Between a 6 mm aluminium frame plate and a wheel's ball bearing on a fixed 12 mm axle, something must keep a distance of 4 mm and pass on the clamping force of an M10 nut tightened to 15 N m. The bearing's inner ring is 15.8 mm across and turns relative to its seal and outer ring, which must not be touched; most of the plates have a 12.2 mm hole, but at two places in each machine the axle lies in a long slot of that width. Each machine has 14 such places, so 1,400 pieces a year, all exposed to mud.

The two faces want opposite things: the bearing allows no more than 15.8 mm, and the soft plate wants a broad foot. The nut pulls about 15 / (0.2 x 0.010) = 7.5 kN. Over the slot, a plain 15.5 mm ring would rest on only some 22 mm² and press with over 300 MPa, which dents aluminium.

So the collar is stepped. A foot 22 mm across and 3 mm thick keeps about 114 mm² on the plate beside the slot, or 66 MPa. A nose 15.5 mm across and 1 mm high meets only the inner ring. The 12.1 mm bore slides on the axle.

It is turned, drilled and parted from free-cutting steel bar, which suits a small round part in this number, then tumbled and zinc-plated against rust.

The model, in CadQuery:

```python
"""Frame collar."""

import cadquery as cq

WHEEL_IN = 41  # from the middle of the track to a wheel's back
SPACER_D = 15.5
SPACER_BORE = 12.1
FRAME_COLLAR_D = 22
PLATE_T = 6
FRAME_IN = 31
FRAME_OUT = FRAME_IN + PLATE_T

d = FRAME_COLLAR_D
length = WHEEL_IN - FRAME_OUT

flange = cq.Workplane("XY").circle(d / 2).extrude(length - 1).edges("%CIRCLE").chamfer(0.3)
spacer = cq.Workplane("XY").circle(SPACER_D / 2).extrude(length)

result = (
    flange.union(spacer)
    .faces(">Z")
    .workplane(origin=(0, 0, length))
    .hole(SPACER_BORE)
    .edges(cq.selectors.RadiusNthSelector(0))
    .chamfer(0.3)
)
```
